Case of a 5 kW wall-hung inverter, 12 kg, losing 375 W. Datum: middle of the housing's lower edge at the wall; x right, y outward, z up.

- Housing with covers: 334 x 472 x 124 mm. The 1.2 mm covers wrap the front and the first 20 mm of the sides, held by M3 side screws at y = 112, z = 58, 130, 430.
- Wall: two shoulder screws at (±130, 440), heads 13 mm, shoulders 8 x 2 mm; one M6 screw at (22, 44).
- Circuit board, 300 x 360 mm, centred at z = 240, underside at y = 7.5. M3 at x = ±140, z = 70 and 410; also (-16, 70) and (-10, 306). Chokes: M4 at (40, 128) and (113, 132).
- Heat-sink bridge: M4 side screws at y = 96, z = 290.
- Two 80 mm fans blow upward, centred at x = -96 and 74, y = 76.
- Cables enter below, x = -128 to 114.
- Earth lug: M6 at (46, 44). A slot through the wall plate, 12 mm wide from z = 38 to 60, clears its collar and screw tip, also while the case is being hung.
- Dry cabinet interior. 400 a year.

The board needs a level seat 7.5 mm off the wall, and nobody can reach behind the case. Eleven round embosses, raised 6 mm from the 1.5 mm back, give the height without loose spacers. Six are tapped M3 for the board and two M4 for the chokes; three only support it.

The case is one pan, 331.6 x 440 x 121.6 mm, turret punched and folded from cold-rolled steel, then powder coated. Tapped collars in the sides take the cover screws, and one in the back takes the earth lug.

Keyholes with a 14 mm eye pass the 13 mm screw heads. The case then drops 10 mm onto an 8.5 mm slot, so one person can hang it before driving the third screw. Each slot carries 60 N / (8 x 1.5) = 5 MPa.

Air enters through sixteen 5 x 50 mm side slots and leaves through fourteen 6 x 64 mm slots above the fans. A 276 x 38 mm window below, with 10 mm corners for edging, admits the cables.

The model, in CadQuery:

```python
"""Inverter chassis. Its back lies on the wall at y = 0, and outward is -y here."""

import cadquery as cq

THIN = 1.2
SKIN = 1.5
EDGING_R = 10
STOP_D = 8
INVERTER = (334, 472, 124)
INVERTER_EAVE = 16
INVERTER_SCREW_Z = (58, 130, 430)
INVERTER_HOOKS, INVERTER_BOLT, INVERTER_EARTH = [(-130, 440), (130, 440)], (22, 44), (46, 44)  # all reached from the front
KEYHOLE = (14, 8.5)
KEYHOLE_DROP = 10
ENTRY_X = -7
ENTRY_Y = -28
ENTRY_WINDOW = (276, 38)
POWER_BOARD_Z = 240
POWER_BOARD_LIFT = 7.5
POWER_BOARD_SCREWS, POWER_BOARD_SEAT = [*[(x, z) for x in (-140, 140) for z in (-170, 170)], (-16, -170), (-10, 66)], 8
POWER_BOARD_RESTS = [(0, 158), (30, -27), (-105, -150)]
SINK_X = 85
SINK_Z = 50
SINK_FINS_X = -11
SINK_BRIDGE_SCREW_Y = -96
INVERTER_FAN = (80, 25, 71.5)
INVERTER_FAN_Y = -76
INVERTER_FAN_X = [s * SINK_X + SINK_FINS_X for s in (-1, 1)]
INVERTER_FAN_SCREWS = [(x + k * INVERTER_FAN[2] / 2, INVERTER_FAN_Y - k * INVERTER_FAN[2] / 2) for x in INVERTER_FAN_X for k in (-1, 1)]
CHOKES = {"output": ((40, -112), 1), "solar": ((113, -108), -1)}
CHOKE_SCREWS = [at for at, _ in CHOKES.values()]


def collars(body, points, d, t):
    """Drawn and tapped collars. The points lie on the face that the screw enters."""
    length = t + min(t, 0.4 * d, 1.5)
    body = body.union(points.circle((d + t) / 2).extrude(length))
    return body.cut(points.circle(d / 2).extrude(length))


def pan_fold(across, along, t, high):
    """One half of a pan: its floor, with the walls at -x and +x."""
    span = along - 4 * t
    ears = along - 2 * (t + 0.2)
    relief = 3 * t
    standing = (True, True, False)
    inside = (
        cq.Workplane("XY", origin=(0, 0, t))
        .box(across - 2 * t, span, high, centered=standing)
        .edges("|Y and <Z")
        .fillet(t)
    )
    fold = (
        cq.Workplane("XY")
        .box(across, span, high, centered=standing)
        .edges("|Y and <Z")
        .fillet(2 * t)
        .cut(inside)
    )
    for side in (-1, 1):
        ear = cq.Workplane("XY", origin=(side * (across - t) / 2, 0, relief)).box(t, ears, high - relief, centered=standing)
        fold = fold.union(ear)
    return fold


def pan(length, width, t, high):
    """A folded pan with relieved corners and its outer face on the XY plane."""
    ends = pan_fold(width, length, t, high).rotate((0, 0, 0), (0, 0, 1), 90)
    return pan_fold(length, width, t, high).union(ends)


wide, high, deep = INVERTER[0] - 2 * THIN, INVERTER[1] - 2 * INVERTER_EAVE, INVERTER[2] - 2 * THIN
top = INVERTER[1] - INVERTER_EAVE
seats, rests, chokes = ([(x, POWER_BOARD_Z + z) for x, z in places] for places in (POWER_BOARD_SCREWS, POWER_BOARD_RESTS, CHOKE_SCREWS))
eye, slot = KEYHOLE

chassis = pan(wide, high, SKIN, deep).rotate((0, 0, 0), (1, 0, 0), 90).translate((0, 0, INVERTER[1] / 2))

# keyholes and bolt
back = cq.Workplane("XZ")
chassis = (
    chassis
    .cut(back.pushPoints([(x, z - KEYHOLE_DROP) for x, z in INVERTER_HOOKS]).circle(eye / 2).extrude(SKIN))
    .cut(
        back.pushPoints([(x, z + (STOP_D - slot - KEYHOLE_DROP) / 2) for x, z in INVERTER_HOOKS])
        .slot2D(KEYHOLE_DROP + slot, slot, 90)
        .extrude(SKIN)
    )
    .cut(back.pushPoints([INVERTER_BOLT]).circle(7 / 2).extrude(SKIN))
)
earth = cq.Workplane("ZX", origin=(INVERTER_EARTH[0], -SKIN, INVERTER_EARTH[1]))
chassis = collars(chassis, earth, 6, SKIN)  # for the earth lug alone, on a bare patch

# round embosses with 45 degree flanks
rise = POWER_BOARD_LIFT - SKIN
cone = cq.Solid.makeCone(POWER_BOARD_SEAT / 2 + rise, POWER_BOARD_SEAT / 2, rise)
embosses = back.pushPoints(seats + rests + chokes).eachpoint(lambda loc: cone.moved(loc), True)
chassis = chassis.union(embosses.translate((0, -SKIN, 0))).cut(embosses)
floor = cq.Workplane("XZ", origin=(0, -SKIN, 0))
chassis = chassis.cut(floor.pushPoints(seats).circle(3 / 2).extrude(POWER_BOARD_LIFT))  # tapped M3
chassis = chassis.cut(floor.pushPoints(chokes).circle(4 / 2).extrude(POWER_BOARD_LIFT))  # tapped M4

# air inlets
chassis = chassis.cut(
    cq.Workplane("YZ", origin=(0, -60, 94)).rarray(10, 1, 8, 1).rect(5, 50).extrude(wide / 2, both=True)
)

# cables
chassis = chassis.cut(
    cq.Workplane("XY", origin=(ENTRY_X, ENTRY_Y, INVERTER_EAVE)).box(*ENTRY_WINDOW, 4).edges("|Z").fillet(EDGING_R)
)

for s, x in zip((-1, 1), INVERTER_FAN_X):
    side = cq.Plane(origin=(s * wide / 2, 12 - INVERTER[2], 0), xDir=(0, 0, 1), normal=(-s, 0, 0))
    chassis = collars(chassis, cq.Workplane(side).pushPoints([(z, 0) for z in INVERTER_SCREW_Z]), 3, SKIN)
    # fan outlets
    chassis = chassis.cut(
        cq.Workplane("XY", origin=(x, INVERTER_FAN_Y, top)).rarray(9, 1, 7, 1).rect(6, 64).extrude(2, both=True)
    )

chassis = chassis.cut(
    cq.Workplane("XY", origin=(0, 0, top)).pushPoints(INVERTER_FAN_SCREWS).circle(5.5 / 2).extrude(-SKIN)
)
chassis = chassis.cut(
    cq.Workplane("YZ", origin=(0, SINK_BRIDGE_SCREW_Y, POWER_BOARD_Z + SINK_Z)).circle(5 / 2).extrude(wide / 2, both=True)
)

result = chassis
```
